We need the rail that closes the front of a chest below its lowest drawer and ties the two front legs together. The legs stand 352 mm apart.

From a datum midway between them, at their front face and at the floor of the drawer opening, two bought glides sit 167 mm to each side and 11 mm back. Each has a 14 mm head, 1.5 mm high, and a stem 5 mm in diameter and 5 mm long that enters the rail. A full, open drawer presses each glide down with 64 N.

Floor-cleaning clearance leaves 54 mm below the datum. The front is seen in a bedroom and must stand sanding. Volume is 2,000 a year.

Each 64 N load lands only 9 mm from a leg, so the rail hardly bends and its end joints matter most. I make it from planed oak strip, 352 × 22 × 43 mm, sawn and then drilled in a jig.

Two 8 mm dowels, one above the other at 16 mm pitch, hold each end. Standing upright, they resist the rail rolling under the drawer. Their holes are 21 mm deep and therefore pass beneath the glides.

That crossing sets the depth of the glide holes. At 5.6 mm they take the whole stem and leave 3.8 mm of wood above the upper dowel hole. They are 4.9 mm in diameter, so the 5 mm stem presses in without glue. With 22 mm of thickness, the glides sit exactly on the rail's centreline. The long edges are eased by 1 mm.

The model, in CadQuery:

```python
"""Bottom rail. The origin is its centre, 11 mm behind the brief's datum and 21.5 mm below it; +y points to the back, +z up."""

import cadquery as cq

CASE_W = 452
POST_W = 50
RAIL_H = 43
RAIL_T = 22
EASE = 1  # on planed edges
DOWEL_PITCH = 16
DOWEL_HOLE, DOWEL_DEPTH = 8.1, 21
GAP = 1.5
SIDE_T = 15
STEM_L = 5
STEM_HOLE = 4.9
PILOT_ROOM = 0.6
OPENING_W = CASE_W - 2 * POST_W
UPRIGHT_PAIR = [(0, s * DOWEL_PITCH / 2) for s in (-1, 1)]
GLIDE_X, GLIDE_Y = (OPENING_W - SIDE_T) / 2 - GAP, RAIL_T / 2  # under the drawer sides, and from the case's front

# A rail along x, drilled for dowels at each end
rail = cq.Workplane("XY").box(OPENING_W, RAIL_T, RAIL_H).edges("|X").fillet(EASE)
for end in ("<X", ">X"):
    rail = (
        rail.faces(end)
        .workplane(origin=(0, 0, 0))
        .pushPoints(UPRIGHT_PAIR)
        .hole(DOWEL_HOLE, DOWEL_DEPTH)
    )

result = (
    rail.faces(">Z")
    .workplane(origin=(0, 0, 0))
    .pushPoints([(s * GLIDE_X, GLIDE_Y - RAIL_T / 2) for s in (-1, 1)])
    .hole(STEM_HOLE, STEM_L + PILOT_ROOM)
)
```
